- Job: the under layer of a wrist closure on an air-driven therapy glove. It covers the palm side of the wrist and gives a hook strip something to grip.
- Datum: the cuff's edge. x runs toward the little finger, y from the back of the hand to the palm, z toward the fingers.
- Wrist form, outside the cloth: palm face at y = 46; thumb-side face at x = -39 at the cuff, leaning outward by 5°; 16 mm radius between them.
- It joins the glove's 2 mm back along y = 30 on the thumb side.
- The thumb's cloth cover, 28 mm wide, meets it above. The cover starts near (-48, 26, 63) and leans 26° outward and 30° toward the palm.
- The hook strip lands at z = 24 to 41, from y = 22 on the thumb side, round the corner, to x = 4.
- Loads: a snug pull by hand. It meets skin and sweat and must bend with the wrist.
- 30,000 a year.

Hooks must hold on this piece while skin lies under it, so I use the glove's 2 mm foam laminate with a loop face. It is cut flat on a steel-rule die and takes the wrist's 16 mm corner by bending.

The side toward the back follows the seam at y = 30, and butts there without an allowance. At the cuff the flap reaches x = 10, and it is widest near z = 28, where the hook strip lands. That backs the strip from the seam to x = 4, except for about a millimetre at one rounded corner. On the thumb side the strip's last 8 mm, from y = 30 to 22, lie past the seam on the glove's back, and hold only if the back has the loop face too.

From there the upper edge slopes toward the thumb and ends at z = 64, which leaves the middle of the palm bare. The thumb's cover trims the remaining corner, so both pieces meet in one seam. The free corners have radii of 8 to 30 mm, so that they neither dig into the wrist nor curl up. The outline's last corner, at x = -35.5, z = 70, lies inside the thumb's cover and is trimmed off, so that the free edge runs into the end of the thumb's seam, at x = -31, z = 64. With that corner at x = -32, a spur about 2 mm wide and 5 mm long would stand free past the seam's end and curl.

The part in FreeCAD (millimetres):

```python
"""Inner flap."""

"""Cloth that lies inside these faces, where they are within all of "keep" and outside all of "drop"."""

import math
import FreeCAD as App
import Part
from FreeCAD import Vector

FAR = 100  # outlines run out to here, clear of the glove
CLOTH = 2
FACES = {
    "radial": ((-39, 20, 0), -90, -5),
    "palm": ((0, 46, 0), 180, 0),
}
ROUNDS = {"palm": 16}  # toward the next face
WIDTH = {"thumb": 28}
BACK_FLAT = 4.5
THUMB_INLET, THUMB_SPREAD, THUMB_PITCH, THUMB_ROLL = (-48, 26, 63), -26, 30, -70
THUMB_FOOT = -22
THUMB_DEPTH = 22
THUMB_SHOULDER = WIDTH["thumb"] / 2 - BACK_FLAT
INNER_FLAP = ((-70, 0), (10, 0, 8), (14, 34, 12), (-22, 52, 30), (-35.5, 70, 6), (-70, 70))  # its upper edge runs into the end of the thumb's seam

X, Y, Z = Vector(1, 0, 0), Vector(0, 1, 0), Vector(0, 0, 1)


def pattern(corners):
    """A polygon; a third number rounds that corner."""
    bends = []
    for before, corner, after in zip(corners[-1:] + corners[:-1], corners, corners[1:] + corners[:1]):
        point, radius = Vector(*corner[:2]), sum(corner[2:])
        a = (Vector(*before[:2]) - point).normalize()
        b = (Vector(*after[:2]) - point).normalize()
        half = a.getAngle(b) / 2
        reach = radius / math.tan(half)
        middle = point + (a + b).normalize() * (radius / math.sin(half) - radius)
        bends.append((radius, point + a * reach, middle, point + b * reach))
    edges = []
    for (radius, start, middle, end), following in zip(bends, bends[1:] + bends[:1]):
        if radius:
            edges.append(Part.Arc(start, middle, end).toShape())
        edges.append(Part.LineSegment(end, following[1]).toShape())
    return Part.Face(Part.Wire(edges))


def thumb_form():
    """The thumb's share of the last."""
    w = WIDTH["thumb"] / 2
    profile = pattern(((-w, -THUMB_DEPTH), (w, -THUMB_DEPTH), (w, 0, THUMB_SHOULDER), (-w, 0, THUMB_SHOULDER)))
    turn = App.Rotation(Y, THUMB_SPREAD) * App.Rotation(X, -THUMB_PITCH) * App.Rotation(Z, THUMB_ROLL + 180)
    place = App.Placement(Vector(*THUMB_INLET), turn) * App.Placement(Vector(0, 0, THUMB_FOOT), App.Rotation())
    return profile.extrude(Vector(0, 0, FAR)).transformed(place.toMatrix())


# The round between palm and radial side: its axis leans with the radial face
radius = ROUNDS["palm"]
palm_y = FACES["palm"][0][1]
lean = FACES["radial"][2]
axis_point = Vector(FACES["radial"][0][0] + radius / math.cos(math.radians(lean)), palm_y - radius, 0)
axis_turn = App.Rotation(Y, lean)
axis_dir = axis_turn.multVec(Z)


def on_axis(shape, start=90):
    """Moves a shape from the Z axis to the round's axis, with its X toward the palm."""
    return shape.transformed(App.Placement(axis_point, axis_turn * App.Rotation(Z, start)).toMatrix())


def rim(edge):
    """The cloth's edge along a curve on the round, square to the cloth and a little wider than it."""
    sides = []
    for scale in (0.8, 1.1):
        curve = edge.Curve.toBSpline(edge.FirstParameter, edge.LastParameter)
        for i, pole in enumerate(curve.getPoles(), 1):
            foot = axis_point + axis_dir * (pole - axis_point).dot(axis_dir)
            curve.setPole(i, foot + (pole - foot) * scale)
        sides.append(curve.toShape())
    return Part.makeRuledSurface(sides[0], sides[1])


flap = pattern(INNER_FLAP).transformed(App.Placement(Vector(0, palm_y, 0), App.Rotation(X, 90)).toMatrix())
keep = flap.translated(Vector(0, FAR, 0)).extrude(Vector(0, -2 * FAR, 0))
drop = thumb_form()

# Outline on the round, running 5 degrees past both of its ends
low = Vector(0, 0, -10)
wide = on_axis(Part.makeCylinder(radius, 90, low, Z, 100), 85)
skin = [f for f in wide.Faces if isinstance(f.Surface, Part.Cylinder)][0]
skin = skin.common(keep).cut(drop)
rims = [rim(e) for e in skin.Edges if not isinstance(e.Curve, (Part.Line, Part.LineSegment))]

# Cloth on the round: the longest piece between the rims
tube = Part.makeCylinder(radius, 90, low, Z, 90).cut(Part.makeCylinder(radius - CLOTH, 90, low, Z, 90))
pieces, _ = on_axis(tube).generalFuse(rims, 1e-4)
bend = max(pieces.Solids, key=lambda s: s.Volume)

# Cloth on the flat of the palm
beyond = on_axis(Part.makeBox(2 * radius, FAR, 2 * FAR, Vector(0, 0, -FAR / 2)))
flat = flap.extrude(Vector(0, -CLOTH, 0)).cut(beyond)

result = flat.fuse(bend)
Part.show(result)
```
